Carry all electrical connections at the back of a welding robot's base. Positions are x from the centre line and y above the floor, in mm.
- Base opening: face x ±227, y 119 to 278, with M5 threads at x ±217, y 129 and 268.
- Connector box in front: rim x ±136, y 30 to 308, with M5 threads at x ±125, y 41 and 297.
- Motor connector, centred at (-177, 203.5): its body passes through, 34 by 107. Its M4 fixing holes are 32 by 130 apart.
- Data socket with M20x1.5 stud at (190, 241); M10 earth bolt at (158, 240).
- Cable grommet for a 40 mm hole at (0, 158).
- Circuit board on six M3 studs at x -80, 0 and 80, y 201 and 287.
- The whole connection unit must come off the base with the box still closed.
- Spatter, dust, tugs on the plugs. 400 a year.

Two rectangles have to be covered: the wide base opening and the taller box. I cut one cross-shaped plate from 4 mm S235 by laser, with no bends, and paint it. The threads are masked, and so is a 20 mm circle round the earth bolt on both faces, because paint there could cut the plate off from earth.

The thickness comes from the threads. The connector's M4 screws get 4 / 0.7 = 5.7 turns, so they and the board's studs need no nuts behind. An M5 countersunk head sinks 2.85 mm and still has metal under it.

The four screws into the base are countersunk and lie at x ±217, well outside the box. They can be undone with the box closed. The box's own screws come from behind through 5.5 mm holes, so the box stays on the plate when the unit comes off. They aren't all hidden: the upper two, at y 297, lie 19 mm above the base's face, where a bent key can reach them from behind.

The connector's cut-out is 35 by 112 mm, which passes its body and leaves 9 mm to the screw centres. The edges of both faces are broken on the mill, because hands and cables touch them.

The model, in OpenSCAD:

```openscad
// Interface plate.

$fn = 96;
eps = 0.01;

CLEARANCE = 5.5;  // M5

function corners(width, height, centre = [0, 0]) =
    [for (s = [[1, 1], [-1, 1], [-1, -1], [1, -1]]) centre + [s.x * width / 2, s.y * height / 2]];

PORT_WIDTH = 454;
PORT_BOTTOM = 119;
PORT_TOP = 278;
SHEET = 4;
SHEET_CORNER = 2;
BOX_WIDTH = 272;
BOX_BOTTOM = 30;
BOX_TOP = 308;
BOX_MIDDLE = [0, (BOX_BOTTOM + BOX_TOP) / 2];
PORT_MIDDLE = [0, (PORT_BOTTOM + PORT_TOP) / 2];
BOX_SCREWS = corners(BOX_WIDTH - 22, BOX_TOP - BOX_BOTTOM - 22, BOX_MIDDLE);
PORT_SCREWS = corners(PORT_WIDTH - 20, PORT_TOP - PORT_BOTTOM - 20, PORT_MIDDLE);
POWER_SOCKET_X = -177;
DATA_SOCKET_AT = [190, 241];
EARTH_BOLT_AT = [158, 240];
POWER_INSERT = [POWER_SOCKET_X, 203.5];
POWER_SOCKET_SCREWS = corners(32, 130, POWER_INSERT);
POWER_CUTOUT = [35, 112];  // housing size 24 B of EN 175301-801
GROMMET_AT = [0, 158];
GROMMET_HOLE = 40;
BOARD_AT = [0, 244];
BOARD_SCREWS = [for (x = [-80, 0, 80], y = [-43, 43]) [x, y]];

module bore(d, spots) {
    for (spot = spots)
        translate([spot.x, spot.y, -eps])
            cylinder(d = d, h = SHEET + 2 * eps);
}

module countersunk(size, spots) {
    head = 2.24 * size / 2;  // ISO 10642
    sink = head - CLEARANCE / 2;
    bore(CLEARANCE, spots);
    for (spot = spots)
        translate([spot.x, spot.y, SHEET - sink])
            cylinder(r1 = CLEARANCE / 2, r2 = head + eps, h = sink + eps);
}

module plate_outline() {
    // Rounds the inner and the outer corners.
    offset(r = SHEET_CORNER)
        offset(r = -2 * SHEET_CORNER)
            offset(delta = SHEET_CORNER) {
                translate(BOX_MIDDLE)
                    square([BOX_WIDTH, BOX_TOP - BOX_BOTTOM], center = true);
                translate(PORT_MIDDLE)
                    square([PORT_WIDTH, PORT_TOP - PORT_BOTTOM], center = true);
            }
}

module power_cutout() {
    translate(POWER_INSERT)
        offset(r = SHEET_CORNER)
            offset(delta = -SHEET_CORNER)
                square(POWER_CUTOUT, center = true);
}

difference() {
    linear_extrude(SHEET)
        plate_outline();
    translate([0, 0, -eps])
        linear_extrude(SHEET + 2 * eps)
            power_cutout();
    bore(GROMMET_HOLE, [GROMMET_AT]);

    // Threads are plain, at their major diameter.
    countersunk(5, PORT_SCREWS);                      // base
    bore(CLEARANCE, BOX_SCREWS);                      // box
    bore(4, POWER_SOCKET_SCREWS);                     // power socket
    bore(20, [DATA_SOCKET_AT]);                       // data socket
    bore(10, [EARTH_BOLT_AT]);                        // earth bolt
    bore(3, [for (s = BOARD_SCREWS) s + BOARD_AT]);   // board
}
```
